- Rear connection panel of a robot's base: it holds every socket between cabinet, air supply and arm.
- It lies on a gasketed cast face, which is flat over 145 by 300 mm. Six M6 screws sit at 57 mm either side of the middle, and at −132, 0 and +132 mm along it.
- The window behind is 92 by 240 mm; all sockets must pass through it.
- Power socket, 400 V: body 34 by 84 mm, flange 45 by 113 mm, four M4 screws at 32 by 103 mm, from outside.
- Round sockets with nuts behind: M25, M20 and M18, with hexagons of 31, 26 and 24 mm.
- Heavy plugs are pushed in and pulled out by hand.
- 400 a year.

The window decides the layout. The power socket takes one half of its length, centred 55 mm from the middle. On the other half the M25 socket sits alone at 25 mm from the middle, and the M20 and M18 share a row at 85 mm, 40 mm apart. That leaves at least 10 mm between their hexagons for a spanner.

The plate is 136 by 290 mm, of 5 mm S235. This gives the power socket's M4 screws seven turns of thread in the plate itself, so only the round sockets need nuts. It also keeps the plate stiff between screws 132 mm apart, where the gasket pushes back.

The power cutout is 36 by 86 mm, 1 mm clear all round, and the round holes are 0.4 mm over size to allow for paint. The outline is laser-cut; the plate is then drilled, tapped and tumbled, because hands reach round its edges.

The plate itself needs an earth, as it holds the 400 V socket and is parted from the earthed base by paint and gasket. Before it is painted, a ring 13 mm across is masked round each M6 hole on the outside, so that the 10 mm screw heads bear wholly on bare steel and bond the plate to the casting. The screws go in with thread-locking compound, which can insulate, so the bond must be measured on each robot. The 1.5 mm of bare steel left round each head is then painted over against rust.

CAD program (OpenSCAD, mm):

```openscad
// Connector plate.

$fn = 96;
eps = 0.5;

CLEAR_M6 = 6.6;
TAP_M4 = 4;

PANEL_SIZE = [136, 290];
PANEL_R = 8;
PANEL_SHEET = 5;
PANEL_SCREWS = [for (x = [-57, 57], y = [-132, 0, 132]) [x, y]];  // masked 13 across on the outside before painting: bare steel under the heads earths the plate

POWER = [0, -55];
SIGNAL = [0, 25];
TOOL = [20, 85];
AIR = [-20, 85];

SIGNAL_HOLE = 25;
TOOL_HOLE = 20;
AIR_HOLE = 18;
SOCKET_PLAY = 0.4;

// heavy-duty housing size 16 B
POWER_CUTOUT = [36, 86];
POWER_CUTOUT_R = 3;
POWER_SCREWS = [for (x = [-16, 16], y = [-51.5, 51.5]) [x, y]];

// An outline with rounded corners.
module panel(size, r) {
    offset(r = r)
        square([size[0] - 2 * r, size[1] - 2 * r], center = true);
}

module bore(d, places) {
    for (p = places)
        translate([p[0], p[1], -eps])
            cylinder(d = d, h = PANEL_SHEET + 2 * eps);
}

difference() {
    linear_extrude(PANEL_SHEET)
        panel(PANEL_SIZE, PANEL_R);

    bore(CLEAR_M6, PANEL_SCREWS);
    bore(SIGNAL_HOLE + SOCKET_PLAY, [SIGNAL]);
    bore(TOOL_HOLE + SOCKET_PLAY, [TOOL]);
    bore(AIR_HOLE + SOCKET_PLAY, [AIR]);

    translate([POWER[0], POWER[1], -eps])
        linear_extrude(PANEL_SHEET + 2 * eps)
            panel(POWER_CUTOUT, POWER_CUTOUT_R);

    translate(POWER)
        bore(TAP_M4, POWER_SCREWS);
}
```
